On the cable side of a splash-exposed camera pod, this end piece locks the pod to its hollow 10 mm pivot, so that both turn together against up to 0.1 N m of seal drag. From the pod body's end face, the body offers a spigot 17 mm across and 3 long on the pivot's axis, with an open O-ring gland 13 mm across in its end that must be closed at 3.2 mm, and pilot holes for two 2.2 x 6.5 mm tapping screws 13 mm above and below the axis and 1.5 mm behind it; the arm stands 14.3 mm away, the pod is 45 mm round, and the pivot has a flat 4.5 mm from its axis, 7.5 mm out. Make 80 a year.

The pivot has to run true with the pod's other pivot, so the collar is centred by the spigot and not by its screws. A recess of 17.03 mm, 3.2 mm deep, takes the spigot, and its floor closes the O-ring's gland. Recess, 10 mm bore and joint face are machined in one set-up; the screws have 2.8 mm holes and only clamp.

The rest is printed PA12, painted like the pod. It continues the 45 mm barrel for 13 mm, which leaves 1.3 mm to the arm. Pockets from the joint side leave 2 mm walls, and 1.7 mm beside the screws' counterbores.

An M3 set screw in an insert presses on the pivot's flat. Its flat tip, 2 mm across, bears up to 1 mm off the screw's axis, so 0.1 N m loads it with some 100 N. Its counterbore and the pockets would hold water, so 2 mm drains open them. The rear pocket reaches lower than the front one: with the pod level, a drain at the front one's height would leave water 4.2 mm deep in it. Its drain is therefore 7 mm behind the axis and 18 mm below it, which leaves 0.8 mm. The front pocket keeps 2.1 mm, which runs out when the camera looks down.

The model, in build123d:

```python
"""Pod collar. With stock it is the collar as printed, heavy on its face and in its two bores.

The origin is on the pivot's axis, inside the pod: the joint face is at x = -21.5, and the arm lies toward -x. +y points to the rear, +z up.
"""

from build123d import *

INSERT_D = 4
TAP_HEAD = 4.5
LEAD_IN = 0.4
PILOT_PLAY = 0.03
TRUNNION_D = 10
IDLE_LOCK = 29
LOCK_LEAN = 20
LOCK_FLAT = 4.5
LOCK_SCREW_L = 8
LOCK_SEAT = LOCK_FLAT + LOCK_SCREW_L
TRUNNION_SEAT_D = TRUNNION_D
POD_R = 22.5
POD_LEFT = -21.5
COLLAR_END = -34.5
POD_WALL = 2
LENS_Z = 5
BACK_Y = 9
POST_XS = (-15, 23)
POST_Z = 13
COLLAR_SCREW_Y = 1.5
BACK_T = 2
POD_SPIGOT_D = 17
COLLAR_RECESS = 3.2
COLLAR_SCREW_HOLE = 2.8
DRAIN_D = 2
CAMERA_EAR_X = 13.5
CAMERA_EAR_Y = -4
UP, DOWN = (Align.CENTER, Align.CENTER, Align.MIN), (Align.CENTER, Align.CENTER, Align.MAX)
SIDES, CUT = (-1, 1), Mode.SUBTRACT
IDLE_SIDE = Plane((0, 0, 0), (0, 0, 1), (-1, 0, 0)).location
IDLE_LOCK_WAY = Rot(LOCK_LEAN, 0, 0)
COLLAR_LOCK = IDLE_LOCK_WAY * Pos(-IDLE_LOCK, 0, LOCK_SEAT)
POD_SCREWS = {"back": [Pos(x, BACK_Y + BACK_T, s * POST_Z) * Rot(-90, 0, 0) for x in POST_XS for s in SIDES],
              "collar": [Pos(POD_LEFT - 2, COLLAR_SCREW_Y, s * POST_Z) * Rot(0, -90, 0) for s in SIDES],
              "camera": [Pos(s * CAMERA_EAR_X, CAMERA_EAR_Y + 1.6, LENS_Z + 1) * Rot(-90, 0, 0) for s in SIDES]}


def barrel(r, x0, x1):
    return Solid.make_cylinder(r, x1 - x0, Plane((x0, 0, 0), (0, 0, -1), (1, 0, 0)))


stock = 0

face, recess = POD_LEFT + stock, (POD_SPIGOT_D + PILOT_PLAY) / 2
with BuildPart() as collar:
    add(barrel(POD_R, COLLAR_END, face))
    chamfer(collar.edges().filter_by(GeomType.CIRCLE).sort_by(Axis.X)[-1], 0.3 + stock)
    chamfer(collar.edges().filter_by(GeomType.CIRCLE).sort_by(Axis.X)[0], 0.3)
    with BuildSketch(Plane.YZ.offset(face)):  # lightening pockets
        Circle(POD_R - POD_WALL)
        Circle(POD_SPIGOT_D / 2 + POD_WALL, mode=CUT)
        with Locations((-2.5, 0)):
            Rectangle(16, 2 * POD_R, mode=CUT)
    extrude(amount=COLLAR_END - face + POD_WALL, mode=CUT)
    add(barrel(TRUNNION_SEAT_D / 2 - stock, COLLAR_END, face), mode=CUT)
    add(barrel(recess - stock, POD_LEFT - COLLAR_RECESS + stock, face), mode=CUT)
    if not stock:
        with Locations(IDLE_SIDE * Pos(0, 0, -face)):
            Cone(recess + LEAD_IN, recess, LEAD_IN, align=UP, mode=CUT)
    with Locations(*POD_SCREWS["collar"]):
        Cylinder(TAP_HEAD / 2, POD_R, align=UP, mode=CUT)
        Hole(COLLAR_SCREW_HOLE / 2)
    with Locations(COLLAR_LOCK):
        Cylinder(2.1, POD_R, align=UP, mode=CUT)
        Cylinder(INSERT_D / 2, LOCK_SEAT, align=DOWN, mode=CUT)
    with Locations(COLLAR_LOCK * Pos(0, 0, DRAIN_D / 2) * Rot(0, -90, 0), *[IDLE_SIDE * Pos(z, y, -COLLAR_END - 2 * POD_WALL) for y, z in ((-12.5, -14.5), (7, -18))]):  # drains; the rear pocket reaches lower
        Cylinder(DRAIN_D / 2, POD_R, align=UP, mode=CUT)

result = collar.part
```
